Design the shaft of a 200 W servo motor, 100,000 a year. Positions run from the mounting face, forward positive.

- Output: 11 h6 to +30, keyway for a 4 mm key, M4 thread in the end. Loads: 245 N radial at +15, 98 N axial either way, 1.91 N m.
- Oil seal: 12 mm lip, −1 to +3.
- Front bearing: 12 mm bore, −2.5 to −12.5; it locates the shaft both ways.
- Rotor core: −19 to −40.7, pressed on from the rear; bore 13.965 to 14.015 mm, with a tab 3.9 mm wide reaching in to radius 5.9, in line with the key. A ring with a 17.1 mm bore slides on from the front up to the core.
- Rear bearing: 8 mm bore, −46 to −53, sliding in its housing.
- Encoder hub: 6 mm bore, seated at −57.5, clamped by a screw at −59.8 in line with the key. The tail must end before −63.

The diameters step up from both ends to a collar, so every neighbour slides on from its own side. I turn the shaft from C45, which can be induction hardened under the seal's lip, and grind the seats between centres. A 0.3 mm chamfer at 45° on the thread's mouth would give the front centre no seat, so the mouth has a 60° countersink 5 mm across, which stays 0.5 mm clear of the keyway's floor. No grinding wheel leaves a sharp inner corner either: the shoulders of the bearings, the output and the tail have a 0.2 mm radius, which clears the 0.3 mm corners of the rear bearing and the encoder hub. The core's sheets have no such corner, so their seat has a relief 1 mm wide and 0.2 mm deep against the collar, and the first sheet lies flat. The seat still grips 20.7 of the core's 21.7 mm.

The collar is 17 mm across, from −12.5 to −19. It backs the front bearing, stops the core, and lets the ring pass. A circlip in an 11.5 mm groove holds the bearing's other side. That groove is the critical notch: 245 × 17.5 / 149 = 29 MPa nominal, low for this steel.

The core's seat is 14.03 mm, so every core is 0.01 to 0.07 mm tight. Its keyway is 3.98 mm wide and leaves 0.2 mm under the tab. The output keyway is 20 mm long and 2.5 mm deep.

The tail is 5.98 mm across and ends at −62, with a flat 0.5 mm deep for the hub's screw. Both keyways and the flat face the same way.

The model, in CadQuery:

```python
"""Shaft. Origin: in the mounting face; Z points forward. Both keyways and the tail's flat face +X."""

from math import radians, tan
import cadquery as cq

LEAD_IN, EDGE_BREAK = 0.5, 0.3
SHOULDER_R = 0.2                    # the grinding wheel's corner; bearings and encoder hub clear it
FRONT_BEARING = (12, 32, 10, 18.4)  # 6201: bore, outside, width, inner ring
FRONT_BEARING_Z = -2.5              # its front face
FRONT_BOSS_Z = FRONT_BEARING_Z - FRONT_BEARING[2]
LAMINATIONS = 62
LAM_T = 0.35
STACK = LAMINATIONS * LAM_T
STACK_Z = -19                       # front face of the rotor core
STACK_REAR = STACK_Z - STACK
SHAFT_D, SHAFT_OUT, SHAFT_STEP_Z = 10.995, 30, 3.5      # 11 h6
KEY_W = 4
KEYWAY_L = 20
KEYWAY_DEEP = 2.5
END_THREAD, END_THREAD_L, END_DRILL_L = 4, 8, 11
END_CENTRE_D = 5                    # 60 degree countersink in the thread's mouth, for grinding between centres
BEARING_FIT = 0.006                 # k5 journals
CLIP_GROOVE_D = 11.5
CLIP_GROOVE_W = 1.1
COLLAR_D, CORE_BORE, CORE_FIT, REAR_SHOULDER_D = 17, 14, 0.03, 11     # the core is pressed against the collar
TAB_AT = 5.9
TAB_PLAY = 0.2
RELIEF_W, RELIEF_DEEP = 1, 0.2      # the grinding wheel runs out here, between the core's seat and the collar
REAR_BEARING = (8, 22, 7, 12.5)     # 608
REAR_BEARING_Z = -46                # its front face
TAIL_D, TAIL_STEP_Z, TAIL_END_Z, TAIL_FLAT, TAIL_FLAT_L, TAIL_CENTRE_D = 6, -57.5, -62, 0.5, 4, 2


def lean(length, degrees):
    """How far a sloping line moves over a length; it gives the depth of cones."""
    return length * tan(radians(degrees))


def turned(points):
    """A half section (radius, z) revolved about Z."""
    return cq.Workplane("XZ").polyline(points).close().revolve(360, (0, 0, 0), (0, 1, 0))


def shaft_steps():
    """Diameter and front end of each step, from the output end to the encoder's."""
    return [(SHAFT_D, SHAFT_OUT), (FRONT_BEARING[0] + BEARING_FIT, SHAFT_STEP_Z), (COLLAR_D, FRONT_BOSS_Z), (CORE_BORE + CORE_FIT, STACK_Z),
            (REAR_SHOULDER_D, STACK_REAR - 1), (REAR_BEARING[0] + BEARING_FIT, REAR_BEARING_Z), (TAIL_D - 0.02, TAIL_STEP_Z)]


def shaft_profile():
    """(radius, z) from the output end to the tail, with a lead-in on each step."""
    steps = shaft_steps()
    points = [(SHAFT_D / 2 - LEAD_IN, SHAFT_OUT), (SHAFT_D / 2, SHAFT_OUT - LEAD_IN)]
    for (before, _), (d, z) in zip(steps, steps[1:]):
        if d > before:
            points += [(before / 2, z), (d / 2 - EDGE_BREAK, z), (d / 2, z - EDGE_BREAK)]
        else:
            points += [(before / 2, z + EDGE_BREAK), (before / 2 - EDGE_BREAK, z), (d / 2, z)]
    return points + [(steps[-1][0] / 2, TAIL_END_Z + EDGE_BREAK), (steps[-1][0] / 2 - EDGE_BREAK, TAIL_END_Z)]


def shaft_keyways():
    """Floor, open end and length along Z of the output keyway and the core's."""
    return [(SHAFT_D / 2 - KEYWAY_DEEP, SHAFT_OUT, -KEYWAY_L), (TAB_AT - TAB_PLAY, STACK_REAR - 1, STACK + 1 + KEY_W / 2)]


def inner_corner(body, z):
    """The smallest circular edge at a height."""
    circles = body.edges("%CIRCLE").filter(lambda e: abs(e.Center().z - z) < 0.01)
    return min(circles.vals(), key=lambda e: e.radius())


drill = (END_THREAD - 0.7) / 2
shaft = turned([(0, SHAFT_OUT), *shaft_profile(), (TAIL_CENTRE_D / 2, TAIL_END_Z), (0, TAIL_END_Z + lean(TAIL_CENTRE_D / 2, 60))])
# inner corners of the ground shoulders
shaft = shaft.newObject([inner_corner(shaft, z) for z in (SHAFT_STEP_Z, FRONT_BOSS_Z, REAR_BEARING_Z, TAIL_STEP_Z)]).fillet(SHOULDER_R)
# circlip groove
shaft = shaft.cut(
    cq.Workplane("XY", origin=(0, 0, FRONT_BEARING_Z))
    .circle(COLLAR_D / 2).circle(CLIP_GROOVE_D / 2).extrude(CLIP_GROOVE_W)
)
# relief of the core's seat
shaft = shaft.cut(
    cq.Workplane("XY", origin=(0, 0, STACK_Z))
    .circle(COLLAR_D / 2).circle((CORE_BORE + CORE_FIT) / 2 - RELIEF_DEEP).extrude(-RELIEF_W)
)
# tapped end
shaft = shaft.cut(turned([
    (0, SHAFT_OUT), (END_CENTRE_D / 2, SHAFT_OUT), (END_THREAD / 2, SHAFT_OUT - lean((END_CENTRE_D - END_THREAD) / 2, 60)), (END_THREAD / 2, SHAFT_OUT - END_THREAD_L),
    (drill, SHAFT_OUT - END_THREAD_L), (drill, SHAFT_OUT - END_DRILL_L), (0, SHAFT_OUT - END_DRILL_L - lean(drill, 20))]))
for floor, mouth, length in shaft_keyways():
    shaft = shaft.cut(
        cq.Workplane("YZ", origin=(floor, 0, mouth)).slot2D(2 * abs(length), KEY_W, 90).extrude(KEY_W)
    )
shaft = shaft.cut(
    cq.Workplane("XY", origin=(TAIL_D / 2 - TAIL_FLAT, 0, TAIL_END_Z))
    .box(TAIL_D, TAIL_D, TAIL_FLAT_L, centered=(False, True, False))
)

result = shaft
```
